To let a light gate count wheel travel, a slotted disc turns with the inner shaft end of each gear motor on a small robot car, whose wheels roll 188.5 mm a turn and must be read in steps of 12 mm or less. Counting z from the gearbox's face, the shaft is a plain 5.4 mm round to a shoulder at z = 1.1, then has flats 3.6 mm apart to its end at z = 9; one arm of the gate, 4.4 mm thick, stands between gearbox and disc. The disc turns at up to 240 rpm with no load but its own, must stay within 15 mm of the axis to clear the floor, and is needed 16,000 times a year.

Twenty slots give 188.5 / 20 = 9.4 mm a step. They are 1.1 mm wide and run from radius 7.3 to 10.7 mm, where the pitch at mid-slot is 2.8 mm, so the bars between them stay wider than the slots. The disc is 25 mm across.

The gate's arm sets the hub. It is 6 mm long and stops on the shaft's shoulder, which puts the 2.2 mm disc's near face at z = 4.9 and leaves 0.5 mm in all beside the 4.4 mm arm.

There is almost no load, so a press fit is enough: the socket has 0.2 mm of play and four ribs that are 0.2 mm tight on the shaft, with a ramped mouth to start them. ABS, injection moulded, holds these sizes and keeps flat. The web is 1.5 mm thick, with a full-depth rim to stiffen it, and all slots go straight through, so the tool needs no slides.

CAD program (FreeCAD, mm):

```python
"""Encoder disc. Flat face on z = 0, and z runs toward the gearbox, whose face is at z = 7.1; the hub stops on the shoulder of the gear motor's shaft."""

from math import hypot, radians, sqrt, tan

import FreeCAD as App
import Part
from FreeCAD import Vector

DRAFT = 1
SLIP, LEAD_IN, ROOT_R = 0.2, 0.3, 0.5  # play on the diameter of moulded seats, their chamfers, and inside corners
SHAFT_D = 5.4
SHAFT_FLATS = 3.6
DISC_D, DISC_T, DISC_SLOTS, DISC_SLOT_W, DISC_SLOT_FROM, DISC_SLOT_TO = 25, 2.2, 20, 1.1, 7.3, 10.7
DISC_RECESS, DISC_RIM, DISC_BEAD_R, DISC_BEAD_W = 0.7, 1.2, 6.4, 0.8  # on the side toward the gearbox
DISC_HUB_WALL, DISC_HUB_L = 1.3, 6
DISC_PRESS, RIB_SIDE, RIB_RAMP, RIB_RAMP_L = 0.2, 0.7, 25, 1.2  # four crush ribs, tight across the shaft
ORIGIN, Z_AXIS = Vector(0, 0, 0), Vector(0, 0, 1)


def lean(height, angle=DRAFT):
    """How far a drafted wall of that height stands back."""
    return height * tan(radians(angle))


def outline(*points):
    """A closed outline (x, z) in the XZ plane, as a face."""
    corners = [Vector(x, 0, z) for x, z in points]
    return Part.Face(Part.makePolygon(corners + corners[:1]))


def flatted(d, flats, z):
    """A circle with two flats, which face along x: the socket for the shaft."""
    r, x = d / 2, flats / 2
    y = sqrt(r**2 - x**2)
    a, b, c, e = Vector(x, y, z), Vector(-x, y, z), Vector(-x, -y, z), Vector(x, -y, z)
    return Part.Wire([
        Part.Arc(a, Vector(0, r, z), b).toShape(),
        Part.LineSegment(b, c).toShape(),
        Part.Arc(c, Vector(0, -r, z), e).toShape(),
        Part.LineSegment(e, a).toShape(),
    ])


web, rim = DISC_T - DISC_RECESS, DISC_D / 2 - DISC_RIM
disc = outline(
    (0, 0), (DISC_D / 2, 0), (DISC_D / 2 - lean(DISC_T), DISC_T), (rim + lean(DISC_RECESS), DISC_T), (rim, web), (0, web)
).revolve(ORIGIN, Z_AXIS, 360)

# the hub: a drafted round between two drafted flats
hub_r, hub_x, hub_h = SHAFT_D / 2 + DISC_HUB_WALL, SHAFT_FLATS / 2 + DISC_HUB_WALL, DISC_HUB_L - web
hub = Part.makeCone(hub_r, hub_r - lean(hub_h), hub_h, Vector(0, 0, web))
flats = outline(
    (-hub_x, web), (hub_x, web), (hub_x - lean(hub_h), DISC_HUB_L), (-hub_x + lean(hub_h), DISC_HUB_L)
).extrude(Vector(0, 2 * hub_r + 1, 0))
flats.translate(Vector(0, -hub_r - 0.5, 0))
disc = disc.fuse(hub.common(flats)).removeSplitter()

# inside corners around the floor of the recess
roots = [e for e in disc.Edges if all(abs(v.Z - web) < 1e-4 for v in e.Vertexes)]
disc = disc.makeFillet(ROOT_R, roots)

bead = Part.makeCylinder(DISC_BEAD_R + DISC_BEAD_W / 2, DISC_RECESS, Vector(0, 0, web))
bead = bead.cut(Part.makeCylinder(DISC_BEAD_R - DISC_BEAD_W / 2, DISC_RECESS, Vector(0, 0, web)))
disc = disc.fuse(bead).removeSplitter()

slot = Part.makeBox(DISC_SLOT_TO - DISC_SLOT_FROM, DISC_SLOT_W, DISC_T, Vector(DISC_SLOT_FROM, -DISC_SLOT_W / 2, 0))
disc = disc.cut([slot.rotated(ORIGIN, Z_AXIS, i * 360 / DISC_SLOTS) for i in range(DISC_SLOTS)])

socket = Part.Face(flatted(SHAFT_D + SLIP, SHAFT_FLATS + SLIP, 0)).extrude(Vector(0, 0, DISC_HUB_L))
rib = Part.makeBox(RIB_SIDE, RIB_SIDE, DISC_HUB_L, Vector(-RIB_SIDE / 2, -RIB_SIDE / 2, 0)).rotated(ORIGIN, Z_AXIS, 45)
ribs = []
for across, direction in ((SHAFT_D, Vector(0, 1, 0)), (SHAFT_FLATS, Vector(1, 0, 0))):
    r = (across - DISC_PRESS + hypot(RIB_SIDE, RIB_SIDE)) / 2
    ribs += [rib.translated(direction * r), rib.translated(direction * -r)]
disc = disc.cut(socket.cut(ribs))

mouth = SLIP + 2 * LEAD_IN
narrow = mouth - 2 * lean(RIB_RAMP_L, RIB_RAMP)
ramp = Part.makeLoft([
    flatted(SHAFT_D + narrow, SHAFT_FLATS + narrow, DISC_HUB_L - RIB_RAMP_L),
    flatted(SHAFT_D + mouth, SHAFT_FLATS + mouth, DISC_HUB_L),
], True, True)
disc = disc.cut(ramp)

result = disc
Part.show(result)
```
